Outer half of a toy robot's right thigh. It closes the leg and holds one end of the knee pin.

Datum: the hip axis on the flat seam between the halves.

- Inner half: 4.8 mm screw bosses stand 1.2 mm past the seam, 9.4 ahead and 1.5 below, and 0.5 ahead and 17 below. Screws are 2.3 x 8 mm, driven from outside.
- Knee pin: steel, 2.5 mm, 35 below. Its end is 11.5 out. It is already fast in the inner half.
- Boot: its tongue reaches 6.2 out, 12.8 round the knee and 16.1 behind it, and carries a moving link. The link, up to 6.8 wide, runs up inside the thigh to a 3.5 mm rod fixed in the robot's body, 12 behind the hip axis. As the thigh swings 14.5° each way about the hip, the rod moves 3 up and down inside it. The link reaches 2.2 out, and the rod's end 3.5. Outside the tongue the boot leaves a radius of 9.6 round the knee, which widens to 9.8 at 19 out. Its rim is 4 below the knee.
- The boot swings 14.5° each way against the thigh.
- Load: 90 N on this end of the pin, when a foot is pushed.
- White, to match the body; dropped and handled by children.
- 100,000 a year.

The pin's seat matters most. It is a 5.6 mm post, braced by three ribs, that starts 6.5 mm from the seam, just clear of the tongue. The bore is 2.52 mm, so it locates the pin without a second press. It is 0.1 mm deeper than the pin, so the halves still close. The pin bears on about 4.2 mm: 90 / (2.5 x 4.2) = 8.6 MPa, which suits ABS.

ABS also stands the drops, and moulds with a 1.5 mm wall. The raised pad on the outer face adds 1.6 mm. Over an unchanged hollow the wall there would be 3.1 mm, and would sink and cool slowly, so the hollow goes 1.6 mm deeper behind the pad, 1.5 mm inside its outline. The lower screw's tube stands in this deepening. A barrel 18 mm across covers the seat and fits the boot's scoop with 0.5 mm round it beside the tongue and 0.9 mm at its outer end.

The underside is closed but for the tongue's slot, into which the mould's core rises. Behind the knee it climbs by 14°. If it stayed level, its rear edge would come within about 0.9 mm of the boot's rim.

Both screws lie in 4.8 mm wells with floors 3 mm from the seam, which leaves 6.2 mm of thread in the inner half, as its bosses reach 1.2 mm past the seam. The wells' ends fit over its bosses and align the halves. The upper well opens into a wide scoop.

The part in CadQuery (millimetres):

```python
"""Right thigh outer. Drawn as the left one about the hip axis, with X to the rear, Y up and Z outward from the seam, then mirrored, so that X runs ahead."""

import math
import cadquery as cq

WALL, THIN_WALL = 1.8, 1.5
DRAFT = 1.0
SKIRT = 2.0  # a skin runs this far past its seam
FAR = 45  # beyond any skin
SCREW_CLEAR_D = 2.6
BOSS_D, BOSS_NEST = 4.8, 1.2  # each boss nests in the end of the other half's screw well
WELL_D, WELL_OUTER_D, WELL_FLOOR = 4.8, 7.8, 3.0
ROD_D = 2.5
LOCATE = 0.02
LEAD = 0.4  # lead-in chamfer
CORNER_R, ROOT_R = 0.8, 0.5  # inside corners between walls, and at the roots of ribs
SHUT = 3  # lean of a window's edges, where the mould's halves shut on each other
THIGH_L = 35
GUIDE_Y = 12
CRANK_R, CRANK_RISE = 3, 12
STRIDE = math.degrees(math.atan(CRANK_R / CRANK_RISE))
THIGH = [(-33.6, 15.6, 19.2, 15.2), (-28, 16.2, 19.4, 15.8), (-20, 15.8, 19.2, 15), (-10, 14.8, 18.8, 12.8), (0, 13.8, 18.2, 10.4), (5, 12.7, 17, 9.3), (9.5, 10, 13.4, 8), (12.7, 6, 7.8, 5.2), (13.6, 2.5, 3.2, 2.4)]
THIGH_FULL, THIGH_BEVEL = 2.7, (1.2, 2.2)  # the lower edge's bevel: across, up
THIGH_PAD = [(-3.5, 4), (5, 4), (8, -14), (6, -24), (-4, -24), (-5.5, -12)]
THIGH_PAD_H = 1.6
THIGH_PAD_R = 3
THIGH_SCREWS = [(-9.4, -1.5), (-0.5, -17)]
SCOOP_D, SCOOP_Z = 8.4, 5.8  # the upper screw lies in a wide scoop
KNEE_D, KNEE_OUTER = 18, 19.2
TONGUE_R, TONGUE_W = 12.8, 6.2
TONGUE_REAR = GUIDE_Y + 4.1
KNEE_PIN_L = 23


def block(x0, y0, x1, y1, z0, z1, draft):
    """An oblong block drawn from z0 to z1; with draft it narrows toward z1."""
    narrowing = 2 * abs(z1 - z0) * math.tan(math.radians(draft))
    return (
        cq.Workplane("XY", origin=((x0 + x1) / 2, (y0 + y1) / 2, z0))
        .rect(x1 - x0, y1 - y0)
        .workplane(offset=z1 - z0)
        .rect(x1 - x0 - narrowing, y1 - y0 - narrowing)
        .loft(ruled=True)
    )


def post(x, y, d, z0, z1, draft=0):
    """A round post or hole, d across at z0; with draft it narrows toward z1."""
    plane = cq.Plane((x, y, z0), (0.6, 0.8, 0), (0, 0, z1 - z0))
    height = abs(z1 - z0)
    if draft:
        body = cq.Solid.makeCone(d / 2, d / 2 - height * math.tan(math.radians(draft)), height)
    else:
        body = cq.Solid.makeCylinder(d / 2, height)
    return cq.Workplane(obj=body.moved(cq.Location(plane)))


def mouth(x, y, d, z, way, lead=LEAD):
    """The lead-in of a hole that opens at z, upward (way 1) or downward (-1)."""
    return post(x, y, d + 2 * lead + 0.2, z + 0.1 * way, z - (lead + 0.1) * way, 45)


def arch(a, b, depth, full, tilt):
    """One rib of a skin, from a over the given depth to b. full: 2 is an ellipse, 3 fuller."""
    half, lean = (b - a).Length / 2, math.tan(math.radians(2 * DRAFT))
    along = (b - a).normalized()
    up = cq.Vector(0, 0, 1) + tilt
    turns = [k * math.pi / 200 for k in range(201)]
    rises = [abs(math.sin(t)) ** (2 / full) * depth for t in turns]
    flat = [
        (-half - lean * SKIRT, -SKIRT),
        *((-(half - lean * h) * math.copysign(abs(math.cos(t)) ** (2 / full), math.cos(t)), h) for t, h in zip(turns, rises)),
        (half + lean * SKIRT, -SKIRT),
    ]
    fine = [(a + b) * 0.5 + along * s + up * h for s, h in flat]
    run = [0]
    for p, q in zip(fine, fine[1:]):
        run.append(run[-1] + (q - p).Length)
    points = [fine[0]]
    for k in range(1, 14):
        s = run[-1] * k / 14
        i = max(j for j, length in enumerate(run) if length <= s)
        points.append(fine[i] + (fine[i + 1] - fine[i]) * ((s - run[i]) / (run[i + 1] - run[i])))
    points.append(fine[-1])
    ways = [(along * lean + up * way).normalized() * (run[-1] / 14) for way in (1, -1)]
    return cq.Wire.assembleEdges([
        cq.Edge.makeSpline(points, tangents=ways, parameters=list(range(15)), scale=False),
        cq.Edge.makeLine(fine[-1], fine[0]),
    ])


def flowing(ribs, count):
    """Ribs at even steps, on curves that pass through the given ones and never overshoot them."""
    steps = [max(math.dist(a[:2], b[:2]), math.dist(a[2:4], b[2:4]), abs(a[4] - b[4])) for a, b in zip(ribs, ribs[1:])]
    rates = [[(v - u) / h for u, v in zip(a, b)] for a, b, h in zip(ribs, ribs[1:], steps)]
    slopes = [rates[0], *([2 * p * q / (p + q) if p * q > 0 else 0 for p, q in zip(a, b)] for a, b in zip(rates, rates[1:])), rates[-1]]
    out = []
    for i in range(count):
        s, k = i * sum(steps) / (count - 1), 0
        while k < len(steps) - 1 and s > steps[k]:
            s, k = s - steps[k], k + 1
        t, h = s / steps[k], steps[k]
        out.append([
            (1 + 2 * t) * (1 - t) ** 2 * a + t * (1 - t) ** 2 * h * p + t * t * (3 - 2 * t) * b + t * t * (t - 1) * h * q
            for a, b, p, q in zip(ribs[k], ribs[k + 1], slopes[k], slopes[k + 1])
        ])
    return out


def hull(ribs, full, inset=0, count=18):
    """A smooth half body through ribs (x0, y0, x1, y1, depth), or the same one inset. Its end faces lean by the draft."""
    rows, wires = [(cq.Vector(*r[:2]), cq.Vector(*r[2:4]), r[4]) for r in flowing(ribs, count)], []
    for k, (a, b, depth) in enumerate(rows):
        before, after = rows[max(k - 1, 0)], rows[min(k + 1, count - 1)]
        run = (after[0] + after[1] - before[0] - before[1]) * 0.5
        ahead = (b - a).cross(cq.Vector(0, 0, 1)).normalized()
        way = math.copysign(1, ahead.dot(run))
        ahead = ahead * way
        slope = (after[2] - before[2]) / abs(ahead.dot(run))
        in_a, in_b = ((after[i] - before[i]).normalized().cross(cq.Vector(0, 0, (2 * i - 1) * way)) * inset for i in (0, 1))
        depth += slope * ahead.dot(in_a + in_b) / 2 - inset * math.hypot(1, slope)
        tilt = ahead * (math.tan(math.radians(DRAFT)) * (1 - 2 * k / (count - 1)))
        wires.append(arch(a + in_a, b + in_b, depth, full, tilt))
    return cq.Workplane(obj=cq.Solid.makeLoft(wires))


def beyond(at, angle, draft=DRAFT):
    """What lies past a drafted wall, which stands on the seam at a point, reaches 100 to each side and faces the given angle."""
    return (
        cq.Workplane("XY")
        .box(100, 200, 120, centered=(False, True, True))
        .rotate((0, 0, 0), (0, 1, 0), -draft)
        .rotate((0, 0, 0), (0, 0, 1), angle)
        .translate((at[0], at[1], 0))
    )


def well_wall(x, y):
    """The tube round a well, with a floor, a screw hole and a nest for the boss."""
    return (
        post(x, y, WELL_OUTER_D, 0, FAR, -0.5)
        .cut(post(x, y, SCREW_CLEAR_D + 0.1, -1, WELL_FLOOR + 1, DRAFT))
        .cut(post(x, y, BOSS_D + 0.2, -1, BOSS_NEST, DRAFT))
        .cut(mouth(x, y, BOSS_D + 0.2, 0, -1, 0.3))
    )


def pad_outline(z, inset=0):
    """The raised pad's outline with round corners, at a height."""
    return (
        cq.Workplane("XY", origin=(0, 0, z))
        .polyline(THIGH_PAD)
        .close()
        .offset2D(-THIGH_PAD_R)
        .offset2D(THIGH_PAD_R - inset)
    )


def thigh_skin(thigh):
    r, top = KNEE_D / 2, KNEE_OUTER
    underside = thigh.faces("<Y").val()
    rim = max(underside.Edges(), key=lambda e: e.Length())
    first = next(f for f in thigh.val().Faces() if any(e.isSame(rim) for e in f.Edges()))
    bevel = THIGH_BEVEL if first.isSame(underside) else THIGH_BEVEL[::-1]
    skin = thigh.newObject([rim]).chamfer(*bevel)
    # The underside rises behind the knee by the stride's angle
    skin = skin.cut(beyond((r + 1, THIGH[0][0]), STRIDE - 90))
    # The knee's barrel, which reaches in to the boot's tongue
    barrel = (
        cq.Workplane("XZ", origin=(0, -THIGH_L, 0))
        .polyline([(0, -SKIRT - 0.5), (r + 0.3, -SKIRT - 0.5), (r - 0.1, top), (r - 2.4, top), (r - 3, top - 0.6), (0, top - 0.6)])
        .close()
        .revolve(360, (0, 0, 0), (0, 1, 0))
        .faces(">Z")
        .edges(cq.selectors.RadiusNthSelector(-1))
        .fillet(1.2)
    )
    return skin.union(barrel)


def knee_gap():
    """The slot in the thigh's floor, where the boot's tongue lies."""
    return block(-TONGUE_R - 0.4, -THIGH_L - 12, TONGUE_REAR + 0.4, THIGH[0][0] + 5, TONGUE_W + 0.3, -1, -SHUT)


def thigh_room(hollow):
    top, face, end = KNEE_OUTER, TONGUE_W + 0.3, KNEE_PIN_L / 2 + 0.1
    pin = ROD_D + LOCATE
    room = (
        hollow
        .cut(beyond((0, THIGH[0][0] + WALL), -90))
        .cut(beyond((KNEE_D / 2 + 1, THIGH[0][0] + WALL), STRIDE - 90))
    )
    room = room.edges().filter(lambda e: e.positionAt(0.5).z > 3).fillet(CORNER_R)
    barrel = post(0, -THIGH_L, KNEE_D - 2 * THIN_WALL + 0.4, -1.5, top - THIN_WALL - 0.6, DRAFT)
    below = cq.Workplane("XY", origin=(0, 0, -FAR)).box(600, 600, FAR, centered=(True, True, False))
    room = room.union(knee_gap()).union(barrel.faces(">Z").edges().fillet(CORNER_R)).union(below)

    # Ribbed seat for the knee pin
    seat = post(0, -THIGH_L, 5.6, face, FAR, -0.5)
    rib = block(2, -0.55, KNEE_D / 2 - 0.6, 0.55, face + 1, FAR, -0.5)
    for a in (90, 215, 325):
        seat = seat.union(rib.rotate((0, 0, 0), (0, 0, 1), a).translate((0, -THIGH_L, 0)))
    room = room.cut(seat)

    def at_root(e):
        """Where the two lower ribs, and the seat between them, meet the barrel's wall and end."""
        p = e.positionAt(0.5)
        if p.z < face + 2 or p.y > -THIGH_L:
            return False
        return abs(p.x) > 3 or (p.z > top - THIN_WALL - 0.7 and p.y > -THIGH_L - 4)

    room = room.edges().filter(at_root).fillet(ROOT_R)
    return (
        room
        .union(post(0, -THIGH_L, pin, 0, end))
        .union(mouth(0, -THIGH_L, pin, face, -1))
        .union(post(0, -THIGH_L, 1.7, end - 1, top - THIN_WALL - 0.7, 0.5))
    )


ribs = [(-front, z, rear, z, depth) for z, front, rear, depth in THIGH]
thigh = hull(ribs, THIGH_FULL)
hollow = hull(ribs, THIGH_FULL, THIN_WALL)

# The outer form, with a panel that stands proud of the skin
panel = (
    thigh.translate((0, 0, THIGH_PAD_H))
    .intersect(pad_outline(2.5).extrude(FAR - 2.5))
    .faces(">Z")
    .edges()
    .chamfer(0.9)
)
skin = thigh_skin(thigh).union(panel)
# The sunk holes down which the screws go
for x, y in THIGH_SCREWS:
    skin = skin.cut(post(x, y, WELL_D, WELL_FLOOR, FAR, -0.5))
skin = skin.cut(post(*THIGH_SCREWS[0], SCOOP_D, SCOOP_Z, FAR, -DRAFT))

# The inner form
room = thigh_room(hollow)
for x, y in THIGH_SCREWS:
    room = room.cut(well_wall(x, y))
room = room.cut(post(*THIGH_SCREWS[0], SCOOP_D + 2 * THIN_WALL, SCOOP_Z - THIN_WALL, FAR, -DRAFT))
room = (
    room.edges()
    .filter(lambda e: e.geomType() != "LINE" and e.positionAt(0.5).z > SCOOP_Z - 1 and e.positionAt(0.5).y > -24)
    .fillet(ROOT_R)
)
# The hollow follows the raised pad, for an even wall, and leaves the lower well's tube standing
tube = post(*THIGH_SCREWS[1], WELL_OUTER_D + ROOT_R, 0, FAR, -0.5)
pad_foot = pad_outline(6, THIN_WALL).val()
pad_top = pad_outline(FAR, THIN_WALL + (FAR - 6) * math.tan(math.radians(DRAFT))).val()
pad_room = cq.Workplane(obj=cq.Solid.makeLoft([pad_foot, pad_top], True)).cut(tube)
room = room.union(hollow.translate((0, 0, THIGH_PAD_H)).intersect(pad_room))

# A moulding: its outer form less its inner form
result = skin.cut(room).mirror("YZ")
```
